- Job: lead a loose bundle of two air hoses and a cable, 8.6 mm thick, past the end of a robot's gripper without chafing. The bundle moves with every stroke of the wrist.
- Gripper: a flat end face 24 mm wide between 2 mm bevels, from 29 to 43 mm off the gripper's back. Two M3 threads, 6.5 mm deep, lie on its centre line at 32.5 and 39 mm from the back. The jaws' guide plate carries the face on, flush, to 48 mm; past that the fingers open to within 2 mm of its plane.
- The bundle runs parallel to that line, beside the screws.
- A metal clamp, 9 mm thick, grips the bundle where it enters, on the side away from the gripper's back. It is held by two M3 x 16 screws, 7.2 mm apart and 9 mm to the side of the bundle's centre.
- Load: a snagged hose may pull with 50 N on the clamp.
- Trainees should see it easily.
- Dry rooms; 1,500 a year.

Hoses that rub all day want a smooth, slippery way, so the guide is acetal, in orange to be seen. It is a small block, milled from flat bar with no mould to pay for.

The block is 20 x 42 x 14 mm. A 9 mm hole runs its whole length, 7.5 mm beside the screw line, so bundle and screws pass each other. The four upright corners are rounded by 2.5 mm, the other outer edges by 2 mm. The clamp covers the hole's mouth where the bundle enters. The other, toward the gripper's back, would chafe the hoses where they bend away if it were sharp, so it is rounded by 1 mm. The hole passes only 2 mm from the block's side, so 4 mm corners would run into that mouth and leave an edge of some 80° that the rounding misses. With 2.5 mm the edge there is a blunt 120°.

Both fixing screws share one slot, 6 mm wide and 3 mm deep, which sinks their heads flush. That leaves 11 mm under the heads, and M3 x 16 screws reach 5 mm into the gripper.

The clamp's two M3 threads are cut 8 mm deep into the end face. The clamp's screws reach 7 mm into them. A 50 N pull acts 9 mm beside the screws, and the end's flat stops 2 mm beyond them, so the clamp pries: 50 x 11 / 2 = 275 N at worst, or 138 N a screw. On some 39 mm² of thread that is 3.5 MPa, and acetal shears at about 50 MPa, so the threads hold.

The model, in CadQuery:

```python
"""Hose guide."""

import cadquery as cq

STOCK = 1.5
PITCH = {2: 0.4, 2.5: 0.45, 3: 0.5, 4: 0.7, 5: 0.8, 6: 1, 8: 1.25, 10: 1.5}
CLEARANCE = {2.5: 2.9, 3: 3.4, 4: 4.5, 5: 5.5, 6: 6.6, 8: 9}
HOLDER, HOLDER_MIDDLE, HOLDER_CORNER, HOLDER_EDGE, HOLDER_MOUTH = (20, 42, 14), (-4, 37), 2.5, 2, 1
HOLDER_BORE, HOLDER_BORE_X, HOLDER_SCREWS, HOLDER_SLOT = 9, -7.5, (32.5, 39), (20, 6, 3)
CLAMP_SCREWS = [(3.6, 9), (-3.6, 9)]

CLAMP_AT = (HOLDER_BORE_X, HOLDER_MIDDLE[1] + HOLDER[1] / 2, HOLDER[2] / 2)


def tapped(at, d, depth):
    small = d - PITCH[d]
    deep = depth + 1.5 * PITCH[d] + 0.25
    return (
        cq.Workplane("XY", origin=at)
        .polyline([(0, STOCK), (d / 2, STOCK), (d / 2, -depth), (small / 2, -depth), (small / 2, -deep), (0, -deep - 0.3 * small)])
        .close()
        .revolve(360, (0, 0), (0, 1))
    )


def mouth_cutter():
    """It rounds the hole's open mouth, and stands 0.02 clear of wall and end face so as to leave no step."""
    d, r, gap = HOLDER_BORE, HOLDER_MOUTH, 0.02
    return (
        cq.Workplane("XY", origin=(CLAMP_AT[0], CLAMP_AT[1] - HOLDER[1], CLAMP_AT[2]))
        .moveTo(0, 2 * r)
        .lineTo(d / 2 - gap, 2 * r)
        .lineTo(d / 2 - gap, r - gap)
        .tangentArcPoint((r, -r))
        .lineTo(d / 2 + 2 * r, -gap)
        .lineTo(d / 2 + 2 * r, -STOCK)
        .lineTo(0, -STOCK)
        .close()
        .revolve(360, (0, 0), (0, 1))
    )


long, wide, deep = HOLDER_SLOT
floor = HOLDER[2] - deep

guide = (
    cq.Workplane("XY", origin=(*HOLDER_MIDDLE, 0))
    .box(*HOLDER, centered=(True, True, False))
    .edges("|Z").fillet(HOLDER_CORNER)
    .edges("not |Z").fillet(HOLDER_EDGE)
)
slot = cq.Workplane("XY", origin=(0, HOLDER_MIDDLE[1], floor)).slot2D(long, wide, 90).extrude(deep + STOCK)
guide_screws = (
    cq.Workplane("XY", origin=(0, 0, -0.2))
    .pushPoints([(0, y) for y in HOLDER_SCREWS])
    .circle(CLEARANCE[3] / 2)
    .extrude(floor + 0.2 + STOCK)
)
hose_way = (
    cq.Workplane("XZ", origin=(CLAMP_AT[0], CLAMP_AT[1] + STOCK, CLAMP_AT[2]))
    .circle(HOLDER_BORE / 2)
    .extrude(HOLDER[1] + 0.2 + STOCK)
)
guide = guide.cut(slot).cut(guide_screws).cut(hose_way)
for up, across in CLAMP_SCREWS:
    guide = guide.cut(tapped((CLAMP_AT[0] + across, CLAMP_AT[1], CLAMP_AT[2] + up), 3, 8))

result = guide.cut(mouth_cutter())
```
